- Upper cover of a toy's solar module. It must shade as little of the cell as possible.
- Datum: the seam with the tray below, over the hinge axis; aft is positive.
- Tray: 33.2 mm wide, from -25 to +25.4, with a front rounded over 13.5 mm and rear corners of 9.6 mm radius. It has 2.7 mm deep holes for 1.5 mm pins at -20.6 on the centre line, and at 21.3, 11.4 each side.
- Panel: 26 x 30.6 mm, centre at -1.9, face at the seam, held by the tray. Its raised resin covers 24.6 x 29.2 mm. It mustn't push the cover off.
- Two springs, 4.2 mm across, 7 each side, from 14.3 to 22.8, rise 1 mm above the seam. A child pushes wire ends through them at 17 to 19.2, and must see which is plus: the left one, seen from behind.
- It closes by hand with about 60 N and opens with a fingernail.
- Sun, up to 50 °C. 500,000 a year.

The window is 25 x 29.6 mm, so the frame overlaps the laminate by only 0.5 mm on each side and leaves the resin free. Its edges lean out by 12 degrees, which releases the mould and takes up to 0.5 mm off the rim's shadow when the sun is low.

A shallow rebate keeps the frame 0.2 mm clear of the panel, above and around it, so nothing loads the three pins. They are 1.5 mm across and 2.4 long.

The top is crowned. It starts about 1 mm thick at the front and reaches 2.4 toward the rear, where arches underneath clear the springs and still leave about 1.2 mm of roof. Two cross slots show the coils and pass the wires, and raised plus and minus signs stand behind them.

ABS moulding forms all this with a two-part tool, since nothing in it is undercut. A notch in each side, 5 mm long and 0.6 high, takes a fingernail.

CAD program (FreeCAD, mm):

```python
"""Panel frame."""

import math
import FreeCAD as App
import Part
from FreeCAD import Vector

DRAFT = 0.7
PRY_H = 0.6  # notches in the seams take a fingernail or a blade
SIGN_L, SIGN_W, SIGN_H = 2.8, 0.6, 0.15  # the polarity signs that the wires are connected by; plus is on +x
POD_BORE = 4.5
PIN_D = 1.5
PIN_L = 2.4
MODULE_W, MODULE_FRONT, MODULE_REAR, MODULE_NOSE_L = 33.2, -25, 25.4, 13.5
MODULE_TAIL_W = 14
CROSS_SLOT_X, CROSS_SLOT_Y = 3.7, (17, 19.2)
CROWN = [(MODULE_FRONT - 1, 0.9), (6, 2.4), (MODULE_REAR + 1, 2.3)]
FRAME_EDGE_R, WINDOW_W, WINDOW_L, WINDOW_R, WINDOW_LEAN = 1.5, 25, 29.6, 0.8, 12
FRAME_PINS = [(0, -20.6), (-11.4, 21.3), (11.4, 21.3)]
FRAME_PRY_Y, FRAME_PRY_DEPTH, FRAME_SIGN_X, FRAME_SIGN_Y = (-12, -7), 1.3, 8.4, 21.6
PANEL_PLAY = 0.2  # the frame's rebate stays clear of the panel, so nothing loads the frame's pins
PANEL_W = 26
PANEL_L = 30.6
PANEL_Y = -1.9
PANEL_SPRING_X, PANEL_SPRING_Z = 7, -1.1
SPRING_WIRE = 0.5
SPRING_TURNS = 17
SPRING_PITCH = SPRING_WIRE  # coil on coil, with 1.3 N of initial tension: a bared end of 0.4 is pinched with 6 N
SPRING_BEND_R = 0.75
SPRING_ROOM = 0.7  # beyond a spring's end, for its coils to open
SPRING_L = SPRING_PITCH * SPRING_TURNS
PANEL_END = PANEL_Y + PANEL_L / 2
PANEL_SPRING_Y = PANEL_END + SPRING_BEND_R + 0.1
BOTH = (-1, 1)


def tan(degrees):
    return math.tan(math.radians(degrees))


def block(xs, ys, tip, root, draft=DRAFT):
    """A rib, or the steel of a slot: xs by ys at the height tip, growing by the draft toward root."""
    wires = []
    for z in (tip, root):
        grow = abs(z - tip) * tan(draft)
        x1, x2 = min(xs) - grow, max(xs) + grow
        y1, y2 = min(ys) - grow, max(ys) + grow
        wires.append(Part.makePolygon([Vector(x1, y1, z), Vector(x2, y1, z), Vector(x2, y2, z), Vector(x1, y2, z), Vector(x1, y1, z)]))
    return Part.makeLoft(wires, True, True)


def pin(x, y, d, root, tip, lead=0.3):
    """An upright push-fit pin with a lead-in."""
    part = Part.makeCylinder(d / 2, abs(tip - root), Vector(x, y, root), Vector(0, 0, tip - root))
    return part.makeChamfer(lead, [e for e in part.Edges if abs(e.CenterOfMass.z - tip) < 0.01])


def rod_y(x, z, d, ys):
    """A cylinder that lies fore and aft."""
    return Part.makeCylinder(d / 2, ys[1] - ys[0], Vector(x, ys[0], z), Vector(0, 1, 0))


def rounded_rectangle(width, length, r, y, z):
    """A wire around (0, y) at the height z."""
    x_mid, y_mid = width / 2 - r, length / 2 - r
    corners = [(x_mid, y_mid, 0), (-x_mid, y_mid, 90), (-x_mid, -y_mid, 180), (x_mid, -y_mid, 270)]
    arcs = [Part.makeCircle(r, Vector(cx, y + cy, z), Vector(0, 0, 1), a, a + 90) for cx, cy, a in corners]
    edges = []
    for i, arc in enumerate(arcs):
        edges += [Part.makeLine(arcs[i - 1].Vertexes[-1].Point, arc.Vertexes[0].Point), arc]
    return Part.Wire(edges)


def polarity_signs(x, y, z, height):
    """A plus at (x, y) and a minus at (-x, y)."""
    minus = Part.makeBox(SIGN_L, SIGN_W, height, Vector(-x - SIGN_L / 2, y - SIGN_W / 2, z))
    upright = Part.makeBox(SIGN_W, SIGN_L, height, Vector(x - SIGN_W / 2, y - SIGN_L / 2, z))
    plus = minus.translated(Vector(2 * x, 0, 0)).fuse(upright).removeSplitter()
    return [plus, minus]


def module_plan(z):
    half, shoulder = MODULE_W / 2, MODULE_FRONT + MODULE_NOSE_L
    flat, rear = MODULE_TAIL_W / 2, MODULE_REAR
    r = half - flat
    diagonal = r * math.sqrt(0.5)
    nose = Part.Ellipse(Vector(0, shoulder, z), half, MODULE_NOSE_L)
    edges = [
        nose.toShape(math.pi, 2 * math.pi),
        Part.makeLine(Vector(half, shoulder, z), Vector(half, rear - r, z)),
        Part.Arc(Vector(half, rear - r, z), Vector(flat + diagonal, rear - r + diagonal, z), Vector(flat, rear, z)).toShape(),
        Part.makeLine(Vector(flat, rear, z), Vector(-flat, rear, z)),
        Part.Arc(Vector(-flat, rear, z), Vector(-flat - diagonal, rear - r + diagonal, z), Vector(-half, rear - r, z)).toShape(),
        Part.makeLine(Vector(-half, rear - r, z), Vector(-half, shoulder, z)),
    ]
    return Part.Face(Part.Wire(edges))


def cross_slots(tip, root):
    """The wires are pushed between the panel springs' coils through these."""
    return [block((s * CROSS_SLOT_X, s * MODULE_W), CROSS_SLOT_Y, tip, root) for s in BOTH]


SPRING_SEAT_Y = (PANEL_END - 1, PANEL_SPRING_Y + SPRING_L + SPRING_ROOM)


def spring_seats():
    return [rod_y(s * PANEL_SPRING_X, PANEL_SPRING_Z, POD_BORE, SPRING_SEAT_Y) for s in BOTH]


def frame_crown():
    """All that lies under the frame's top."""
    points = [Vector(0, y, z) for y, z in CROWN]
    top = Part.BSplineCurve()
    top.interpolate(points)
    rest = Part.makePolygon([points[-1], Vector(0, CROWN[-1][0], -4), Vector(0, CROWN[0][0], -4), points[0]])
    profile = Part.Face(Part.Wire([top.toShape()] + rest.Edges))
    return profile.extrude(Vector(MODULE_W, 0, 0)).fuse(profile.extrude(Vector(-MODULE_W, 0, 0)))


def frame_recesses():
    """In the frame's underside: the springs' arches, the rebate over the panel and a pry notch in each side."""
    rebate = Part.Face(rounded_rectangle(PANEL_W + 2 * PANEL_PLAY, PANEL_L + 2 * PANEL_PLAY, 1, PANEL_Y, 0))
    recesses = [rebate.extrude(Vector(0, 0, PANEL_PLAY))]
    recesses += spring_seats()
    recesses += [block((s * (MODULE_W / 2 - FRAME_PRY_DEPTH), s * MODULE_W), FRAME_PRY_Y, PRY_H, 0, draft=10) for s in BOTH]
    return recesses


crown = frame_crown()
sign_crown = crown.translated(Vector(0, 0, SIGN_H))
signs = [sign.common(sign_crown) for sign in polarity_signs(FRAME_SIGN_X, FRAME_SIGN_Y, 1.5, 2)]

frame = module_plan(-3).extrude(Vector(0, 0, 8)).common(crown)
# the outline of the top, without the line along its middle
top_faces = [f for f in frame.Faces if f.CenterOfMass.z > 1]
top_edges = [e for f in top_faces for e in f.Edges if abs(e.CenterOfMass.x) > 0.01]
frame = frame.makeFillet(FRAME_EDGE_R, top_edges)
frame = frame.common(Part.makeBox(2 * MODULE_W, 80, 10, Vector(-MODULE_W, -40, 0)))

window = []
for z in (0, 4):
    grow = z * tan(WINDOW_LEAN)
    window.append(rounded_rectangle(WINDOW_W + 2 * grow, WINDOW_L + 2 * grow, WINDOW_R + grow, PANEL_Y, z))
frame = frame.cut(Part.makeLoft(window, True, True))
for tool in cross_slots(0, 4) + frame_recesses():
    frame = frame.cut(tool)
frame = frame.fuse(signs + [pin(x, y, PIN_D, 0, -PIN_L) for x, y in FRAME_PINS]).removeSplitter()

result = frame
Part.show(result)
```
